The upright frame of a 3D printer holds two vertical lift rods parallel. Positions: ahead of the rods' plane, out from the machine's middle, up from the floor.

- Base: 246 mm wide; M4 threads in its sides 42 ahead, 25 up, and 70 ahead, 15 up.
- Two foot brackets, front faces 31 ahead: M3 threads 151 and 189 out, 12 and 36 up; a 4 mm peg 168.5 out, 24 up. They reach 196 out.
- Two top brackets, front faces 31 ahead: 3.4 mm holes 157 and 189 out, 324 and 353 up.
- Bed and head pass through: 141 out, 40 to 330 up.
- Left side: switch plate, M3 threads 14 and 23.5 ahead, 84 up, adjustable by 2 mm.
- Spool arm on top: M5 screws 47 and 79 ahead, 146 to the right; 12 N.
- Cables are tied to the right side.
- Loads at the top: 10 N fore and aft, 44 N across.
- Room: 450 wide, 420 high. 20,000 a year.

One blank holds the holes for the foot brackets and the top brackets, so their spacing comes from the press tool, within the 0.2 mm of play round each screw. The portal is 2 mm steel DC01, stamped, bent and powder coated, 400 mm wide and 369 mm high.

A flat frame would fail fore and aft: two uprights 57 mm wide bend 7.5 mm under 10 N over 330 mm. I fold their outer edges back into side walls 49 mm deep, and the bending drops below 0.01 mm. The top folds forward by 57 mm, with a 20 mm lip, and carries the spool arm.

The window is 286 mm wide and ends 333 mm up, clear of the head. At the foot two heels fold forward along the base, 0.3 mm clear of each side so that they slip over its paint.

The pegs enter slots of 6 x 4.3 mm, which set the height and forgive the spacing. The top brackets' screws get threads in drawn collars. Upright slots let the switch plate be adjusted.

The part in FreeCAD (millimetres):

```python
"""Portal."""

import math
import FreeCAD as App
import Part
from FreeCAD import Vector

THICK = 2
M3_CLEAR = 3.4
M4_CLEAR = 4.5
COLLAR_H = {3: 1.3, 4: 1.5}  # a tapped hole in sheet is drawn out so far, by thread
TIE_EDGE = 5.5
BASE_X = 21
BASE_Y = 123
SIDE_TAPS = [(49, 15), (21, 25)]
FACE_X, SIDE_Y, SIDE_X, PORTAL_LOW, PORTAL_TOP, TOP_X, LIP = 31, 200, -16, 1, 370, 88, 20
WINDOW_Y, WINDOW_Z, WINDOW_R = 143, 333, 5
SPOOL_HOLES, TIE_SLOTS = [(47, 146), (79, 146)], [(6, 97), (6, 265)]
TOP_HOLES = [(y, z) for y in (157, 189) for z in (324, 353)]
FOOT_HOLES = [(y, z) for y in (151, 189) for z in (12, 36)]
HEEL_X, HEEL_Y, HEEL_TOP, HEEL_HOLES = 78, BASE_Y + 0.3, 34, [(BASE_X + u, z) for u, z in SIDE_TAPS]  # the heels slip over the coated base and are screwed to it
PEG = (168.5, 24)
PEG_D = 4
BRANCH_TIE = (SIDE_X - 3.6, SIDE_Y - 5.8, 28)
Z_SWITCH_SLOTS = [(14, 84), (23.5, 84)]
X, Y, Z = Vector(1, 0, 0), Vector(0, 1, 0), Vector(0, 0, 1)
SIDES = (-1, 1)


def both_sides(half):
    """An outline or a pattern, and its mirror image in the first coordinate."""
    return [*half, *((-p[0], *p[1:]) for p in reversed(half))]


def outline(corners):
    """A face through square corners (u, v) or (u, v, radius)."""
    points = [Vector(c[0], c[1], 0) for c in corners]
    radii = [c[2] if len(c) > 2 else 0 for c in corners]
    edges = []
    for k, p in enumerate(points):
        r = radii[k]
        back = (points[k - 1] - p).normalize()
        ahead = (points[(k + 1) % len(points)] - p).normalize()
        edges.append(Part.LineSegment(points[k - 1] - back * radii[k - 1], p + back * r).toShape())
        if r:
            middle = p + (back + ahead) * (r * (1 - math.sqrt(0.5)))
            edges.append(Part.Arc(p + back * r, middle, p + ahead * r).toShape())
    return Part.Face(Part.Wire(edges))


def slot(centre, length, width, angle=0):
    r = width / 2
    a = length / 2 - r
    face = Part.Face(Part.Wire([
        Part.LineSegment(Vector(-a, -r, 0), Vector(a, -r, 0)).toShape(),
        Part.Arc(Vector(a, -r, 0), Vector(a + r, 0, 0), Vector(a, r, 0)).toShape(),
        Part.LineSegment(Vector(a, r, 0), Vector(-a, r, 0)).toShape(),
        Part.Arc(Vector(-a, r, 0), Vector(-a - r, 0, 0), Vector(-a, -r, 0)).toShape(),
    ]))
    face.rotate(Vector(0, 0, 0), Z, angle)
    face.translate(Vector(centre[0], centre[1], 0))
    return face


def strip(line, t):
    """The section of a bent sheet: t thick to the left of the line, which turns left at its corners, with inside radii t."""
    points = [Vector(p[0], p[1], 0) for p in line]
    ways = [(b - a).normalize() for a, b in zip(points, points[1:])]
    near, far = [], []
    for k, p in enumerate(points):
        before, after = ways[max(k - 1, 0)], ways[min(k, len(ways) - 1)]
        q = p + Z.cross(before + after) * (t / (1 + before.dot(after)))
        r = t if 0 < k < len(points) - 1 else 0
        near.append((p.x, p.y, 2 * r))
        far.append((q.x, q.y, r))
    return outline(near + far[::-1])


def along_x(face, start, end):
    """Extrudes a face in (y, z)."""
    place = App.Placement(X * start, App.Rotation(Vector(1, 1, 1), 120))
    return face.transformed(place.toMatrix()).extrude(X * (end - start))


def along_y(face, start, end):
    """Extrudes a face in (x, z)."""
    place = App.Placement(Y * start, App.Rotation(X, 90))
    return face.transformed(place.toMatrix()).extrude(Y * (end - start))


def along_z(face, start, end):
    """Extrudes a face in (x, y)."""
    return face.translated(Z * start).extrude(Z * (end - start))


def tapped(part, centres, start, end, d=3):
    """Tapped holes along x through a sheet from start to end, each in a collar that stands beyond end."""
    collars = [Part.makeCylinder((d + end - start) / 2, COLLAR_H[d], Vector(end, y, z), X) for y, z in centres]
    holes = [Part.makeCylinder(d / 2, end - start + COLLAR_H[d], Vector(start, y, z), X) for y, z in centres]
    return part.fuse(collars).removeSplitter().cut(holes)


front, flat_y, flat_z = FACE_X + THICK, SIDE_Y - 2 * THICK, PORTAL_TOP - 2 * THICK
relief_y, relief_z, heel = flat_y - THICK, flat_z - THICK, HEEL_Y + 2 * THICK + 1

portal = along_x(outline(both_sides([(WINDOW_Y, WINDOW_Z, WINDOW_R), (WINDOW_Y, HEEL_TOP, WINDOW_R), (heel, HEEL_TOP), (heel, PORTAL_LOW), (flat_y, PORTAL_LOW), (flat_y, relief_z), (relief_y, relief_z, 1), (relief_y, flat_z)])), FACE_X, front)
bends = []
for s in SIDES:
    bends.append(along_z(strip([(front, s * (flat_y - 1)), (front, s * SIDE_Y), (SIDE_X, s * SIDE_Y)][::s], THICK), PORTAL_LOW, relief_z))
    bends.append(along_z(strip([(FACE_X, s * heel), (FACE_X, s * HEEL_Y), (HEEL_X, s * HEEL_Y)][::s], THICK), PORTAL_LOW, HEEL_TOP))
bends.append(along_y(strip([(TOP_X, PORTAL_TOP - LIP), (TOP_X, PORTAL_TOP), (FACE_X, PORTAL_TOP), (FACE_X, flat_z - 1)], THICK), -relief_y, relief_y))
portal = portal.multiFuse(bends).removeSplitter()

# the free corners of the sides, the heels and the lip
corners = []
for e in portal.Edges:
    at = e.CenterOfMass
    free = min(abs(at.x - SIDE_X), abs(at.x - HEEL_X), abs(at.z - (PORTAL_TOP - LIP))) < 1e-4
    if free and abs(e.Length - THICK) < 1e-4:
        corners.append(e)
portal = portal.makeFillet(3, corners)

portal = tapped(portal, both_sides(TOP_HOLES), FACE_X, front)

cuts = [Part.makeCylinder(M3_CLEAR / 2, THICK, Vector(FACE_X, y, z), X) for y, z in both_sides(FOOT_HOLES)]
cuts += [along_x(slot(c, PEG_D + 2, PEG_D + 0.3), FACE_X, front) for c in both_sides([PEG])]
cuts += [Part.makeCylinder(M4_CLEAR / 2, 2 * heel, Vector(x, -heel, z), Y) for x, z in HEEL_HOLES]
cuts += [Part.makeCylinder(6 / 2, THICK, Vector(x, y, PORTAL_TOP - THICK), Z) for x, y in SPOOL_HOLES]
cuts += [along_y(slot(c, 14, 4, 90), SIDE_Y - THICK, SIDE_Y) for c in TIE_SLOTS]
cuts.append(Part.makeCylinder(M3_CLEAR / 2, THICK, Vector(SIDE_X + TIE_EDGE, SIDE_Y - THICK, BRANCH_TIE[2]), Y))
cuts += [along_y(slot(c, 8, M3_CLEAR, 90), -SIDE_Y, THICK - SIDE_Y) for c in Z_SWITCH_SLOTS]

result = portal.cut(cuts)
Part.show(result)
```
